This is the lid of the battery box on the back of a garden solar panel, out in sun and driving rain (IP64) from -10 to 45 °C, 60,000 a year. With the box's middle on the panel's flat back as origin and -y downhill, a 3 mm sponge cord lies in a 3 mm groove along a 104.4 x 84.4 mm rounded rectangle, to be squeezed to 2 mm, and bosses for ST2.2 screws end at z 4.5 at (±58.5, ±24.5). The lid carries a circuit board, upper face at z 12.9, by ST2.2 screws that reach 4.9 mm past it at (-24, -21.5), (0, -28), (27, -21.5) and (13, 2.5), with 5 mm tall switches at (±11, -21.5) under 14.6 mm silicone buttons, whose 18 mm skirts press on the lid's inside to seal their holes; a cell's top is at z 17.4, a lead leaves downhill at x -31, z 11.3 through a grommet for a 5.6 mm hole, and the box must breathe, through a 10 mm stick-on filter of water-repellent felt.

The lid is a 1.6 mm shell in UV-stable black ABS, injection moulded. Its top is 17.9 mm high inside, which clears the cell by 0.5 mm and puts the board's face exactly one switch height below.

The rim reaches down to z 2 in the groove, with about 0.7 mm free on either side, and squeezes the cord by a third. Four ears land on the bosses at z 4.5, so the gap doesn't depend on how hard the screws are turned. Two gussets on each ear stop it bending under the cord's push.

Four posts, 5 mm long, carry the board. Their pilot holes are 5.6 mm deep, which leaves 0.7 mm beyond the screw's point and 1 mm of closed wall above. The lead's hole and a 4 mm vent sit in the downhill wall, sheltered by the panel, so one side pull cores both. The filter sticks over the vent from inside, against splashes and dust. The button holes are 15 mm, 0.2 mm clear all round.

CAD program (CadQuery, mm):

```python
"""Box cover. z = 0 is the panel's flat back; ears seat on the bosses and the band on the groove's outer wall, while the rim squeezes the cord."""

import math

import cadquery as cq

DRAFT = 1
RIB = 1.3
PILOT_D, PILOT_DEPTH, CLEAR_D, BOSS_D = 1.75, 5.6, 2.6, 4.6
BOX_W, BOX_L, BOX_Y, BOX_H, BOX_R, BOX_WALL, BOX_EDGE = 106, 86, 36.5, 19.5, 4.5, 1.6, 3
SEAT_H, EAR_T, EAR_W, EAR_X, EAR_Y, GUSSET_H, GUSSET_T = 4.5, 1.7, 10, 58.5, 24.5, 6, 1.2
GASKET_GAP = 2
VENT_X = 31
VENT_D = 4
BUTTON_D, BUTTON_X, BUTTON_Y = 15, 11, 15
SWITCH_H = 5
BOARD_HOLES = [(-24, 0), (0, -6.5), (27, 0), (13, 24)]
BOX_INSIDE = BOX_H - BOX_WALL
LEAD_X = -31
LEAD_Z = 11.3
BOOT_HOLE = 5.6


def corners(x, y):
    return [(x, y), (-x, y), (-x, -y), (x, -y)]


EARS = corners(EAR_X, EAR_Y)
BUTTONS = [(-BUTTON_X, 0), (BUTTON_X, 0)]


def box_outline(grow):
    """The cover's outline at its rim, grown all round."""
    return (
        cq.Sketch()
        .rect(BOX_W + 2 * grow, BOX_L + 2 * grow)
        .vertices()
        .fillet(BOX_R + grow)
        .reset()
    )


button_y = BUTTON_Y - BOX_Y

cover = (
    cq.Workplane("XY", origin=(0, 0, SEAT_H))
    .placeSketch(box_outline(0))
    .extrude(BOX_H - SEAT_H, taper=2 * DRAFT)
    .faces(">Z")
    .edges()
    .fillet(BOX_EDGE)
)
skirt = (
    cq.Workplane("XY", origin=(0, 0, SEAT_H))
    .placeSketch(box_outline(0))
    .extrude(GASKET_GAP - SEAT_H, taper=DRAFT)
)

# band and ears in one outline
band_x, band_y, band_r = BOX_W / 2 + RIB, BOX_L / 2 + RIB, BOX_R + RIB
ear_x, ear_in, ear_out = EAR_X - 1, EAR_Y - EAR_W / 2, EAR_Y + EAR_W / 2
band = (
    cq.Workplane("XY", origin=(0, 0, SEAT_H))
    .moveTo(band_x, -ear_in)
    .lineTo(band_x, ear_in)
    .lineTo(ear_x, ear_in)
    .tangentArcPoint((0, EAR_W))
    .lineTo(band_x, ear_out)
    .lineTo(band_x, band_y - band_r)
    .tangentArcPoint((-band_r, band_r))
    .lineTo(band_r - band_x, band_y)
    .tangentArcPoint((-band_r, -band_r))
    .lineTo(-band_x, ear_out)
    .lineTo(-ear_x, ear_out)
    .tangentArcPoint((0, -EAR_W))
    .lineTo(-band_x, ear_in)
    .lineTo(-band_x, -ear_in)
    .lineTo(-ear_x, -ear_in)
    .tangentArcPoint((0, -EAR_W))
    .lineTo(-band_x, -ear_out)
    .lineTo(-band_x, band_r - band_y)
    .tangentArcPoint((band_r, -band_r))
    .lineTo(band_x - band_r, -band_y)
    .tangentArcPoint((band_r, band_r))
    .lineTo(band_x, -ear_out)
    .lineTo(ear_x, -ear_out)
    .tangentArcPoint((0, EAR_W))
    .close()
    .extrude(EAR_T, taper=2 * DRAFT)
)
cover = cover.union(skirt).union(band)

for x in (1, -1):
    gussets = (
        cq.Workplane("XY", origin=(x * (BOX_W / 2 + 2), 0, SEAT_H + EAR_T))
        .pushPoints([(0, y * EAR_Y + side * (EAR_W / 2 - 1)) for y in (1, -1) for side in (1, -1)])
        .rect(GUSSET_H + 1, GUSSET_T)
        .extrude(GUSSET_H, taper=DRAFT)
    )
    slope = cq.Plane(origin=(x * EAR_X, 0, SEAT_H + EAR_T + 0.5), xDir=(0, 1, 0), normal=(x, 0, 1.1))
    gussets = gussets.cut(cq.Workplane(slope).rect(BOX_L, BOX_L).extrude(2 * GUSSET_H))
    cover = cover.union(gussets)

room = (
    cq.Workplane("XY", origin=(0, 0, GASKET_GAP))
    .placeSketch(box_outline(-BOX_WALL))
    .extrude(BOX_INSIDE - GASKET_GAP, taper=2 * DRAFT)
    .faces(">Z")
    .edges()
    .fillet(BOX_EDGE - BOX_WALL)
)
cover = cover.cut(room)

# board posts
posts = (
    cq.Workplane("XY", origin=(0, button_y, BOX_INSIDE - SWITCH_H))
    .pushPoints(BOARD_HOLES)
    .circle(BOSS_D / 2)
    .extrude(SWITCH_H, taper=-math.degrees(math.atan(0.1 / SWITCH_H)))
)
pilots = (
    cq.Workplane("XY", origin=(0, button_y, BOX_INSIDE - SWITCH_H))
    .pushPoints(BOARD_HOLES)
    .circle(PILOT_D / 2)
    .extrude(PILOT_DEPTH)
)
cover = cover.union(posts).cut(pilots)

cover = (
    cover.copyWorkplane(cq.Workplane("XY", origin=(0, button_y, BOX_H)))
    .pushPoints(BUTTONS)
    .hole(BUTTON_D, BOX_WALL)
    .copyWorkplane(cq.Workplane("XY", origin=(0, 0, SEAT_H + EAR_T)))
    .pushPoints(EARS)
    .hole(CLEAR_D, EAR_T)
)

for x, d in ((LEAD_X, BOOT_HOLE), (VENT_X, VENT_D)):  # the lead's hole and the vent face the ground
    cover = cover.cut(
        cq.Workplane("XZ", origin=(x, -BOX_L / 2, LEAD_Z))
        .circle(d / 2)
        .extrude(2 * BOX_WALL, both=True)
    )

result = cover
```
